- Gives a therapist's hand controller its six keys. It passes each press on to a small switch on the board behind.
- The case's face is 2 mm thick, with six 11 mm holes: three columns 16 mm apart, two rows 20 mm apart.
- Datum: the middle of the lower row, on the face's inner side. The switch buttons end about 1.8 mm behind this face, one behind each hole, and give 0.25 mm.
- Free room behind the face: 30 mm each side of the middle, from 13 mm below the datum to 43 mm above it, where the display begins.
- Pressed by thumb, often without looking; wiped clean.
- One in each controller, 100 a year.

Six loose keys would need six guides and could rattle or fall out at assembly. I make one plate, 52 x 48 mm and 0.8 mm thick, glued behind the face, with every key on its own springy tongue. Sintered PA12 bends well and needs no mould for 100 pieces.

Each tongue is 12 mm wide, cut free by 0.8 mm slots on three sides and hinged 11 mm above the key's middle. The key is a 10 mm disc, so it has 0.5 mm all round in its hole. It stands 1.5 mm proud of the case, with a 1 mm rounded edge, so a thumb finds it.

Its back ends 1.4 mm behind the face, about 0.4 mm short of the switch, so no switch is held down at rest. With the switch's own stroke the key moves some 0.65 mm. The tongue then adds about 1.4 N and bends with 12 MPa, which PA12 bears for many presses.

The part in build123d (millimetres):

```python
"""Key plate. x points out through the case's face and z up toward the display; the brief's datum lies at (220, 0, 420)."""

import math
from build123d import *

CONTROLLER_X = (197, 222)
CONTROLLER_KEYS = [(y, z) for y in (-16, 0, 16) for z in (420, 440)]
X = Vector(1, 0, 0)


def outline(corners):
    """A face through corners (a, b) or (a, b, radius)."""
    points, stretches = [Vector(c[0], c[1]) for c in corners], []
    for k, corner in enumerate(corners):
        here = points[k]
        if len(corner) == 2:
            stretches.append([here])
            continue
        back, ahead = (points[k - 1] - here).normalized(), (points[(k + 1) % len(points)] - here).normalized()
        half = math.acos(back.dot(ahead)) / 2
        reach, rise = corner[2] / math.tan(half), corner[2] / math.sin(half) - corner[2]
        stretches.append([here + back * reach, here + (back + ahead).normalized() * rise, here + ahead * reach])
    return closed(stretches)


def closed(stretches):
    edges = []
    for stretch, following in zip(stretches, stretches[1:] + stretches[:1]):
        if len(stretch) == 3:
            edges.append(Edge.make_three_point_arc(*stretch))
        if (following[0] - stretch[-1]).length > 1e-6:
            edges.append(Edge.make_line(stretch[-1], following[0]))
    face = Face(Wire(edges))
    return face if face.normal_at().Z > 0 else -face


def bar(a0, a1, b0, b1, r=0):
    return outline([(a, b, r) if r else (a, b) for a, b in ((a0, b0), (a1, b0), (a1, b1), (a0, b1))])


def disc(a, b, d):
    return Face(Wire.make_circle(d / 2, Plane((a, b, 0))))


def laid(sketch, axis, level):
    plane = Plane.YZ if axis.X else Plane.XZ if axis.Y else Plane.XY
    return Pos(spot((0, 0), axis, level)) * (plane * sketch)


def spot(point, axis, level):
    a, b = point
    return Vector(level, a, b) if axis.X else Vector(a, level, b) if axis.Y else Vector(a, b, level)


def pad(sketch, axis, start, end, mode=Mode.ADD):
    return extrude(laid(sketch, axis, start), amount=end - start, dir=axis, mode=mode)


def pocket(sketch, axis, start, end):
    pad(sketch, axis, start, end, Mode.SUBTRACT)


with BuildPart() as keys:
    inside = CONTROLLER_X[1] - 2
    pad(bar(-26, 26, 409, 457, 3), X, inside - 0.8, inside)
    for y, z in CONTROLLER_KEYS:  # each key stands on a springy tongue
        pocket(bar(y - 6.8, y + 6.8, z - 6.8, z + 11) - bar(y - 6, y + 6, z - 6, z + 12), X, inside - 0.8, inside)
        pad(disc(y, z, 10), X, inside - 1.4, inside + 3.5)
    fillet(keys.edges().group_by(Axis.X)[-1], 1)

result = keys.part
```
